A cylinder with a honed steel bore of 70 mm pulls a 50 mm rod inward to balance a robot's arm. Oil at 200 bar acts on the rod side, and there is air on the other. The piston has to pass 38 kN to the rod, whose flat end has a central M20 thread 36 mm deep, and it slides up to about 220 mm, back and forth all day. It carries a polyurethane U-cup, 70 × 60 × 7, and no oil may reach the air side, through the joint with the rod included. Build quantity is 60 a year.

Bronze can rub on honed steel without scoring it, so the piston needs no separate guide rings. It is turned to 69.94 mm. The 0.03 mm left on each side is too little for the seal to be squeezed into at 200 bar.

The piston is 35 mm long. An 8 mm groove of 60 mm diameter takes the U-cup, with a land of 13 to 14 mm on either side to guide it.

The rod's end sits 5 mm deep in a 50.08 mm recess, which centres it. An M20 screw comes through from the air side and takes the pull. It bears more than the rod's 38 kN: oil also gets between the rod's end and the recess, as far as the O-ring groove's 28 mm inner wall, and pushes them apart with 27 kN. Straight under the head's bearing face, 28.2 mm across, these 65 kN would be about 235 MPa, and cast phosphor bronze yields at about 150. So a hardened washer, 21 × 37 × 3 mm, goes under the head. Head and washer stand out 15.5 mm, and the cylinder leaves 19 mm behind the piston. The screw is tightened to about 360 N m and no further, since its full preload would crush the bronze even then. This torque gives 90 kN, which keeps the joint closed and puts about 125 MPa under the washer. Oil could creep round the rod's end and along that screw, so a 2 mm deep O-ring groove is milled in the recess's floor, round the 20.5 mm hole.

The model, in build123d:

```python
"""Piston."""

import math
from collections import namedtuple
from build123d import *

PITCH = {3: 0.5, 4: 0.7, 5: 0.8, 6: 1, 8: 1.25, 10: 1.5, 12: 1.75, 16: 2, 20: 2.5, 24: 3}
FINE = {10: 1, 12: 1, 16: 1.5, 23: 1, 24: 1.5, 39: 3, 40: 1.5, 50: 1.5}  # pitches of plugs, fittings and rod ends
PLAY = 0.04
LEAD_IN = 0.8
WAYS = {"+X": (1, 0, 0), "-X": (-1, 0, 0), "+Y": (0, 1, 0), "-Y": (0, -1, 0), "+Z": (0, 0, 1), "-Z": (0, 0, -1)}
ORIGIN = (0, 0, 0)
Seat = namedtuple("Seat", "name up spots d high cored fit island back", defaults=(0, False, 0, False))
Slot = namedtuple("Slot", "name up a b d high")
Holes = namedtuple("Holes", "name up spots d depth kind point", defaults=("drill", 140))


def facing(up, at=ORIGIN):
    """The plane at a point that looks toward up, which is a name or a direction."""
    way = Vector(WAYS.get(up, up))
    return Plane(origin=at, x_dir=(1, 0, 0) if abs(way.X) < 1e-6 else (0, 1, 0) if up in WAYS else (0, 0, 1), z_dir=way)


def place(up, at=ORIGIN, turn=0):
    return facing(up, at).location * Rot(0, 0, turn)


def half_section(profile):
    """The sketch of a round piece, from (diameter, z) corners."""
    return Face(Wire.make_polygon([(d / 2, 0, z) for d, z in profile]))


def turned(profile, up="+Z", at=ORIGIN):
    return place(up, at, 17) * Solid.revolve(half_section(profile), 360, Axis.Z)


def oblong(up, a, b, d):
    along = (Vector(b) - Vector(a)).normalized() * d / 2
    side, a, b = facing(up).z_dir.cross(along), Vector(a), Vector(b)
    return Wire([Edge.make_line(a - side, b - side), Edge.make_three_point_arc(b - side, b + along, b + side), Edge.make_line(b + side, a + side), Edge.make_three_point_arc(a + side, a - along, a - side)])


THREADS, REAM_RUN_OUT = {"tap": PITCH, "fine": FINE}, 2


def drill_size(holes):
    """Diameter and full depth of the drill that goes first."""
    if holes.kind in THREADS:
        pitch = THREADS[holes.kind][holes.d]
        return round(holes.d - pitch + 0.01, 1), holes.depth + 3 * pitch
    return (holes.d - 0.2, holes.depth + REAM_RUN_OUT) if holes.kind == "ream" else (holes.d, holes.depth)


def cuts(feature):
    """The solids that a machined feature takes away."""
    f = feature
    if isinstance(f, Slot):
        return [Solid.extrude(Face(oblong(f.up, f.a, f.b, f.d)), facing(f.up).z_dir * f.high)]
    if isinstance(f, Holes):
        d, depth = drill_size(f)
        profile = [(0, 0.5), (f.d, 0.5), (f.d, -f.depth), *([(d, -f.depth), (d, -depth)] if f.kind != "drill" else []), (0, -depth - d / 2 / math.tan(math.radians(f.point / 2)))]
    elif f.fit and not f.island:
        profile = [(0, 0), (f.d, 0), (f.d, f.high - LEAD_IN), (f.d + 2 * LEAD_IN, f.high), (0, f.high)]
    else:
        high = -f.high if f.back else f.high
        profile = [(f.island, 0), (f.d, 0), (f.d, high), (f.island, high)]
    return [turned(profile, f.up, spot) for spot in f.spots]


def machine(features):
    """Cuts the features, one after the other, from the part that is being built."""
    for feature in features:
        add(cuts(feature), mode=Mode.SUBTRACT)


Round = namedtuple("Round", "outside bore edge", defaults=((), 0.5))


def contour(shape):
    """The closed half section, with every outer corner chamfered."""
    (_, low), (_, high) = shape.outside[0], shape.outside[-1]
    corners, out = [Vector(d / 2, z) for d, z in [*shape.outside, *(shape.bore or [(0, low), (0, high)])[::-1]]], []
    for before, corner, after in zip(corners[-1:] + corners, corners, corners[1:] + corners):
        a, b = (corner - before).normalized(), (after - corner).normalized()
        out += [corner - a * shape.edge, corner + b * shape.edge] if corner.X and a.cross(b).Z > 0.99 else [corner]
    return [(round(2 * p.X, 4), round(p.Y, 4)) for p in out]


BORE = 70
ROD_D = 50
SEAL_D = 60
PISTON_SEAL_Z = 14
# The M20 screw's head bears at z = 0 on a hardened washer 21 x 37 x 3, and is tightened to 360 N m: more would crush the bronze
PISTON = Round([(BORE - 0.06, 0), (BORE - 0.06, PISTON_SEAL_Z), (SEAL_D, PISTON_SEAL_Z), (SEAL_D, PISTON_SEAL_Z + 8), (BORE - 0.06, PISTON_SEAL_Z + 8), (BORE - 0.06, 35)],
               [(20.5, 0), (20.5, 30), (ROD_D + 2 * PLAY, 30), (ROD_D + 2 * PLAY, 35)], 0.3)
PISTON_CUTS = [Seat("O-ring groove", "+Z", [(0, 0, 28)], 35, 2, island=28)]
shape = PISTON
features = PISTON_CUTS

with BuildPart() as piece:
    revolve(half_section(contour(shape)), Axis.Z)
    machine(features)

result = piece.part
```
